The film tail of a hand-launched flapping-wing aircraft is stretched on four carbon tubes. This part joins them to the yaw servo's horn, and must come off with one screw.

Datum: the horn's top face on the yaw axis. The horn's arm points aft; it is 5.2 mm wide at the hub, 2.8 mm at its tip 8 mm away, and 1.1 mm thick. A 1.4 mm screw goes down its centre.

The tubes are 1.0 mm outside. Their axes meet at a point 4 mm aft and 1.4 mm above the datum. Three are level, straight aft and 44° to each side; the fourth rises 19° in the centre plane. Each starts 4 mm from that point. A foam plate under the level tubes begins about 13 mm from it.

Each level tube carries 0.07 N upward, 100 mm from the meeting point. Build 10 a year, as light as possible.

Four sockets pointing in four directions on a keyed base would need several set-ups to machine. PA12 powder printing makes them together. Small holes sinter undersize, so the sockets are then drilled in a jig to 1.05 mm, which leaves room for adhesive.

Each socket is 2.7 mm outside and holds 8 mm of tube, ending 12 mm from the meeting point, ahead of the foam. The moment at its mouth is 0.07 × 88 = 6 N mm, which 8 mm of engagement carries easily. A 0.8 mm web ties the three level sockets together.

Underneath, a pocket 0.9 mm deep follows the horn's outline with 0.2 mm of room and a 0.9 mm wall. The horn's arm therefore carries the yaw torque, and the screw, in a 1.6 mm hole through the 1 mm floor, only clamps.

The part in CadQuery (millimetres):

```python
"""Tail mount. Keyed on the yaw horn, whose top is at z = 0. Its four blind sockets are drilled to size."""

import math
import cadquery as cq

GLUE_GAP = 0.05
PRINT_GAP, PRINT_WALL = 0.2, 0.8
HORN_HUB_D = 5.2
HORN_TIP_D = 2.8
HORN_ARM = 8
SCREW_CLEAR = 1.6
KEY_DEPTH, KEY_FLOOR, KEY_WALL = 0.9, 1, 0.9  # the pocket that takes a horn
TAIL_APEX = (4, 0, 1.4)  # from the top of the yaw horn
TAIL_SPAR_D = 1
TAIL_SPAR_SPREAD = 44
FIN_RAKE = 19
TAIL_SPAR_START, TAIL_SOCKET_END, TAIL_SOCKET_D = 4, 12, 2.7  # from the apex


def polar(r, degrees):
    return r * math.cos(math.radians(degrees)), r * math.sin(math.radians(degrees))


def teardrop_sketch(plane, big_d, small_d, length):
    """Two circles, on the origin and along x, with their tangents."""
    lean = math.degrees(math.acos((big_d - small_d) / 2 / length))
    ax, ay = polar(big_d / 2, lean)
    bx, by = polar(small_d / 2, lean)
    bx += length
    return (
        plane.moveTo(ax, ay)
        .lineTo(bx, by)
        .threePointArc((length + small_d / 2, 0), (bx, -by))
        .lineTo(ax, -ay)
        .threePointArc((-big_d / 2, 0), (ax, ay))
        .close()
    )


def horn_sketch(more=0.0):
    base = cq.Workplane("XY", origin=(0, 0, -KEY_DEPTH))
    return teardrop_sketch(base, HORN_HUB_D + 2 * more, HORN_TIP_D + 2 * more, HORN_ARM)


def ray(spread=0, rake=0):
    """On the tail mount: its z runs from the apex along one of the tail's tubes, its y up."""
    run, rise = polar(1, rake)
    x, y = polar(run, spread)
    return cq.Plane(origin=TAIL_APEX, xDir=(*polar(1, spread + 90), 0), normal=(x, y, rise))


TAIL_RAYS = ray(-TAIL_SPAR_SPREAD), ray(TAIL_SPAR_SPREAD), ray(), ray(rake=FIN_RAKE)

mount = horn_sketch(PRINT_GAP + KEY_WALL).extrude(KEY_DEPTH + KEY_FLOOR)
mount = mount.union(
    cq.Workplane("XY", origin=(*TAIL_APEX[:2], KEY_FLOOR))
    .polyline([(0, 0)] + [polar(TAIL_SOCKET_END - 1, k * TAIL_SPAR_SPREAD) for k in (-1, 0, 1)])
    .close()
    .extrude(PRINT_WALL)
)
for place in TAIL_RAYS:
    mount = mount.union(
        cq.Workplane(place)
        .workplane(offset=TAIL_SPAR_START / 2)
        .circle(TAIL_SOCKET_D / 2)
        .extrude(TAIL_SOCKET_END - TAIL_SPAR_START / 2)
    )
for place in TAIL_RAYS:
    mount = mount.cut(
        cq.Workplane(place)
        .workplane(offset=TAIL_SPAR_START)
        .circle((TAIL_SPAR_D + GLUE_GAP) / 2)
        .extrude(TAIL_SOCKET_END)
    )
mount = mount.cut(horn_sketch(PRINT_GAP).extrude(KEY_DEPTH))
mount = mount.cut(cq.Workplane("XY").circle(SCREW_CLEAR / 2).extrude(2 * KEY_FLOOR, both=True))

result = mount
```
